- Turns the spindle of a rotary hammer through a coupling that can be disengaged; it must then spin freely on the spindle.
- Datum: the point where spindle axis and pinion axis cross at 90°; distances forward along the spindle.
- Pinion: 7 teeth, module 2, 20° pressure angle, profile shift +0.5; speed ratio 7:31.
- Spindle: 34.94 mm in diameter, with a shoulder at 22 and a snap ring whose front face can reach 6.8.
- Coupling: rear face at 22, with six gaps 28° wide and 5 mm deep, between radii 19.05 and 24.5. Its spring presses this part rearward with 67 N.
- Around it: a sliding sleeve of 61 mm bore.
- Worst torque: 89 N m, when the safety clutch slips.
- Grease-lubricated. Quantity: 20,000 a year.

The ratio gives 31 straight bevel teeth of module 2. Their profile shift is −0.5, to match the pinion. I trim the rim to 60 mm so that it turns inside the sleeve.

The 35 mm bore runs free on the spindle. The body is 15 mm long at the bore, which leaves 0.2 mm of end play between shoulder and snap ring. At light load the spring holds the gear at the rear of that play, deeper in mesh, so the teeth are thinned by 0.4 mm to keep their backlash. Above about 5 N m the thrust of the teeth exceeds the spring's 67 N and moves the gear forward against the shoulder.

Six dogs, 27° wide and 5 mm high, enter the coupling with 1° to spare. At 89 N m each carries 89/(6 × 0.0214) = 690 N, or 33 MPa on its flank.

The blank is 16MnCr5, forged with its teeth, whose full roots draw from the die. It needs precision dies to hold the backlash. The dogs are milled, the gear is case-hardened to 60 HRC and the bore ground.

The model, in FreeCAD:

```python
"""Ring gear. The origin is the brief's datum, but Z runs rearward: the brief's distances are negative here, and "back" is the front face at 22."""

import math
import FreeCAD as App
import Part
from FreeCAD import Vector

MOTOR_X = 293
MODULE = 1
SHIFT = 0.5
PINION_TEETH = 9
CLUTCH_TEETH = 71
BEVEL_X = MOTOR_X - MODULE * (PINION_TEETH + CLUTCH_TEETH) / 2
BEVEL_MODULE, BEVEL_TEETH, RING_TEETH, BEVEL_TOE = 2, 7, 31, 0.67
RING_BACKLASH = 0.4  # the forged teeth keep their play with the ring gear pressed back on its circlip
RING_FACE = -7
RING_R = 30
RING_RIM = -16
RING_HUB = 23.5
RING_BORE = 35
DOGS = 6
DOG_R = 19.3
DOG_H = 5
DOG_ANGLE = 27
RING_X = 231


def spun(points, degrees=360):
    """A ring or disc about Z from its section, given as (radius, height)."""
    corners = [Vector(r, 0, z) for r, z in points]
    face = Part.Face(Part.makePolygon(corners + corners[:1]))
    return face.revolve(Vector(0, 0, 0), Vector(0, 0, 1), degrees)


def polar(shape, start, count):
    """Copies of a shape evenly spaced about Z, the first turned by the start angle."""
    return [
        shape.rotated(Vector(0, 0, 0), Vector(0, 0, 1), start + 360 * i / count)
        for i in range(count)
    ]


def tooth(module, teeth, shift, addendum, backlash):
    """One involute tooth on +X: its root, foot, middle and tip points on the upper flank."""
    r, angle = module * teeth / 2, math.radians(20)
    base, tip, root = r * math.cos(angle), r + module * (addendum + shift), r - module * (addendum + 0.25 - shift)
    foot = max(base, root + 0.2 * module)

    def involute(a):
        return math.tan(a) - a

    def point(radius):
        half = (module * (math.pi / 2 + 2 * shift * math.tan(angle)) - backlash) / (2 * r)
        half += involute(angle) - involute(math.acos(min(base / radius, 1)))
        return radius * math.cos(half), radius * math.sin(half)

    return [point(v) for v in (root, foot, (foot + tip) / 2, tip)]


def bevel(teeth, mate, shift, backlash):
    """A straight bevel gear's teeth and root cone, apex at the origin and body toward -Z; the heel runs past its size."""
    cone, reach = math.atan2(teeth, mate), BEVEL_MODULE * math.hypot(teeth, mate) / 2
    sin, cos = math.sin(cone), math.cos(cone)
    virtual = teeth / cos
    pitch_r = BEVEL_MODULE * virtual / 2
    upper = tooth(BEVEL_MODULE, virtual, shift, 0.85, backlash)

    def section(f):
        def on_back_cone(x, y):
            return Vector(reach * f * sin + x * cos, y, -reach * f * cos + x * sin)

        points = [(upper[0][0] - 0.4, upper[1][1]), *upper[1:]]  # full roots, which draw from a die
        points = [((x - pitch_r) * f, y * f) for x, y in points]
        root, foot, middle, tip = [on_back_cone(x, y) for x, y in points]
        root2, foot2, middle2, tip2 = [on_back_cone(x, -y) for x, y in points]
        return Part.Wire([
            Part.LineSegment(root2, foot2).toShape(),
            Part.Arc(foot2, middle2, tip2).toShape(),
            Part.LineSegment(tip2, tip).toShape(),
            Part.Arc(tip, middle, foot).toShape(),
            Part.LineSegment(foot, root).toShape(),
            Part.LineSegment(root, root2).toShape(),
        ])

    one = Part.makeLoft([section(f) for f in (BEVEL_TOE - 0.06, 1.08)], True, True)

    rise = math.hypot(*upper[0]) - pitch_r
    root_r, root_z = reach * sin + rise * cos, -reach * cos + rise * sin
    core = spun([
        (0, root_z * 0.6),
        (root_r * 0.6, root_z * 0.6),
        (root_r * 1.15, root_z * 1.15),
        (root_r * 1.15, root_z * 1.15 - 8),
        (0, root_z * 1.15 - 8),
    ])
    return core.multiFuse(polar(one, -90, teeth))


back, toe = RING_X - BEVEL_X, RING_R * BEVEL_TOE
bore_r = RING_BORE / 2

blank = spun([
    (RING_R, RING_RIM),
    (RING_R, -3),
    (toe + 0.6, -3),
    (toe - 0.4, RING_FACE),
    (bore_r, RING_FACE),
    (bore_r, RING_RIM),
])
hub = spun([(bore_r, back), (RING_HUB, back), (RING_HUB, RING_RIM), (bore_r, RING_RIM)])
dog = spun(
    [(DOG_R, back - DOG_H), (RING_HUB, back - DOG_H), (RING_HUB, back), (DOG_R, back)],
    DOG_ANGLE,
)
dogs = polar(dog, 180 / DOGS - DOG_ANGLE / 2, DOGS)

result = (
    bevel(RING_TEETH, BEVEL_TEETH, -SHIFT, RING_BACKLASH)
    .common(blank)
    .multiFuse([hub, *dogs])
    .removeSplitter()
)
Part.show(result)
```
